A thumbnail-sized outrunner motor needs its fixed core, which joins bearings, stator and mount. Measured up from the mounting face: two ball bearings, 1.5 x 4 x 1.2 mm, have their outer faces at 0 and 5.9 mm; the stator, with a 4.75 mm bore and 2.1 mm tall, is bonded on with its underside at 3.5 mm; a 0.8 mm terminal board with a 5.2 mm bore lies at 1.8 mm, its tongue midway between two screws. Three M1.4 x 0.3 screws on a 6.6 mm circle come from below and end at 1.9 mm. The rotor runs 0.15 mm from the stator at 45,000 rpm, with 2.6 mN m at most and 0.4 N of pull, in damp air; we need 200,000 a year.

With only 0.15 mm between rotor and stator, the two bearings and the stator's seat must share one axis. I turn the tube and both bearing seats in one chucking, from 6061-T6 aluminium, and anodise it against damp.

The seats are 3.99 mm, a 0.01 mm press on the bearings, and a 3.4 mm bore between them leaves a shoulder for each. The 4.7 mm spigot gives the stator 0.05 mm for adhesive. The stator rests on the end of the 5 mm tube at 3.5 mm, and a relief 0.5 mm high at the spigot's foot lets it lie flat there.

The flange is 1.8 mm thick, six turns of thread. It is milled to three 2.9 mm lobes, which leave 0.75 mm round each screw, and to a shelf that reaches 4.7 mm from the axis and supports the terminal board toward its tongue.

The model, in CadQuery:

```python
"""Motor base."""

import cadquery as cq

MOTOR_PCD = 6.6
MOTOR_SCREW_D = 1.4
RING_BREAK = 0.1
STATOR_Z = 3.5
BEARING_D = 4
BEARING_W = 1.2
TUBE_D, SPIGOT_D, TUBE_BORE, TUBE_H, SEAT_TIGHT = 5, 4.7, 3.4, 5.9, 0.01
RELIEF_D, RELIEF_W = 4.6, 0.5  # at the spigot's foot, so that the stack lies flat on its shoulder
FLANGE_T, FLANGE_R, LOBE_D, LOBE_BLEND, SHELF_W, SHELF_R = 1.8, 2.9, 2.9, 1.1, 2.4, 4.7


def base_flange():
    """Three screw lobes, and a shelf toward -x for the terminal board."""
    flange = cq.Workplane("XY").circle(FLANGE_R).extrude(FLANGE_T)
    lobe = (
        cq.Workplane("XY")
        .center(MOTOR_PCD / 4, 0)
        .slot2D(MOTOR_PCD / 2 + LOBE_D, LOBE_D)
        .extrude(FLANGE_T)
    )
    for angle in (0, 120, 240):
        flange = flange.union(lobe.rotate((0, 0, 0), (0, 0, 1), angle))
    shelf = (
        cq.Workplane("XY")
        .center((SHELF_W / 2 - SHELF_R) / 2, 0)
        .slot2D(SHELF_R + SHELF_W / 2, SHELF_W)
        .extrude(FLANGE_T)
    )
    return (
        flange.union(shelf)
        .faces("<Z")
        .wires()
        .toPending()
        .offset2D(LOBE_BLEND)
        .offset2D(-LOBE_BLEND)
        .extrude(FLANGE_T, combine=False)
    )


def make_motor_base():
    screws = (
        cq.Workplane("XY")
        .polarArray(MOTOR_PCD / 2, 0, 360, 3)
        .circle(MOTOR_SCREW_D / 2)
        .extrude(FLANGE_T)
    )
    relief = (
        cq.Workplane("XY", origin=(0, 0, STATOR_Z))
        .circle(TUBE_D / 2)
        .circle(RELIEF_D / 2)
        .extrude(RELIEF_W)
    )
    base = (
        base_flange()
        .cut(screws)
        .union(cq.Workplane("XY").circle(TUBE_D / 2).extrude(STATOR_Z))
        .union(cq.Workplane("XY").circle(SPIGOT_D / 2).extrude(TUBE_H))
        .cut(relief)
        .cut(cq.Workplane("XY").circle(TUBE_BORE / 2).extrude(TUBE_H))
    )
    for z in (0, TUBE_H - BEARING_W):
        seat = cq.Workplane("XY", origin=(0, 0, z)).circle((BEARING_D - SEAT_TIGHT) / 2).extrude(BEARING_W)
        base = base.cut(seat)
    base = base.faces(">Z").edges().chamfer(RING_BREAK)
    mouth = base.faces("<Z").edges("%CIRCLE").filter(lambda e: abs(e.radius() - BEARING_D / 2) < SEAT_TIGHT)
    return mouth.chamfer(RING_BREAK)


result = make_motor_base()
```
